This piece joins an upright spray valve to the level rod that carries it, and must let the valve be taken out for cleaning. Heights count from the valve's tip. The valve is a smooth cylinder, 25.4 mm across, but hose ports occupy it up to 58 mm and its knob starts at 90. The knob is 22 mm across, so the valve slides out downwards. The rod is 16 mm thick; its axis meets the valve's axis at a height of 78, and it ends 16 mm behind that axis. The head is rated for 2 kg at the valve. It is wiped down with water and gets overspray. Five machines a year use one each.

The valve comes out often, so it sits in a slit clamp: one M5 screw opens and closes it without marking the cylinder. The rod stays put, so a bore 16 mm deep and one M5 set screw hold it.

Only 32 mm of the cylinder is free. The holder is 22 mm high and grips from 67 to 89 mm, clear of ports and knob. It is 36 mm wide, which leaves 5.3 mm of wall beside the valve, and 3.3 mm stays between the two bores. The 2 kg acts about 24 mm from the middle of the rod's seat, under 0.5 N m.

The pinch screw passes 19.5 mm in front of the valve's axis, 4 mm clear of the bore. One half is drilled 5.5 mm, the other threaded.

It is milled from 6061 and anodised. The 2 mm slit is cut last, so the bore is machined in a closed block and stays round.

The model, in CadQuery:

```python
"""Valve holder. A slit clamp round the valve's cylinder.

The origin lies on the valve's axis, 78 above its tip; y points to the rear and z up. VALVE_Y and ROD_Y count from the machine's front.
"""

import cadquery as cq

ROD_D = 16
VALVE_Y = 230
VALVE_D = 25.4
ROD_Y = VALVE_Y + 16
HOLDER_W, HOLDER_H, HOLDER_REAR, HOLDER_EAR, HOLDER_SLIT, PINCH_Y = 36, 22, 32, 26, 2, -19.5
CLEAR = {3: 3.4, 4: 4.5, 5: 5.5, 6: 6.6, 8: 9, 12: 13.5}
LEAD_IN = 0.5

front = cq.Workplane("XY", origin=(0, -HOLDER_EAR, 0))
slit = front.box(HOLDER_SLIT, HOLDER_EAR, HOLDER_H, centered=(True, False, True))

holder = (
    front.box(HOLDER_W, HOLDER_EAR + HOLDER_REAR, HOLDER_H, centered=(True, False, True))
    .edges("|Z and <Y")
    .chamfer(2)
    # Bores with a lead-in chamfer.
    .faces(">Z")
    .workplane(origin=(0, 0, 0))
    .hole(VALVE_D)
    .faces(">Z")
    .edges("%CIRCLE")
    .chamfer(LEAD_IN)
    .faces(">Y")
    .workplane(origin=(0, 0, 0))
    .hole(ROD_D, VALVE_Y + HOLDER_REAR - ROD_Y)
    .faces(">Y")
    .edges("%CIRCLE")
    .chamfer(LEAD_IN)
    .cut(slit)
    .faces(">X")
    .workplane(origin=(0, PINCH_Y, 0))
    .cboreHole(5, CLEAR[5], HOLDER_W / 2)
    .faces(">X")
    .workplane(origin=(0, HOLDER_REAR - 8, 0))
    .hole(5, HOLDER_W / 2)
)

result = holder
```
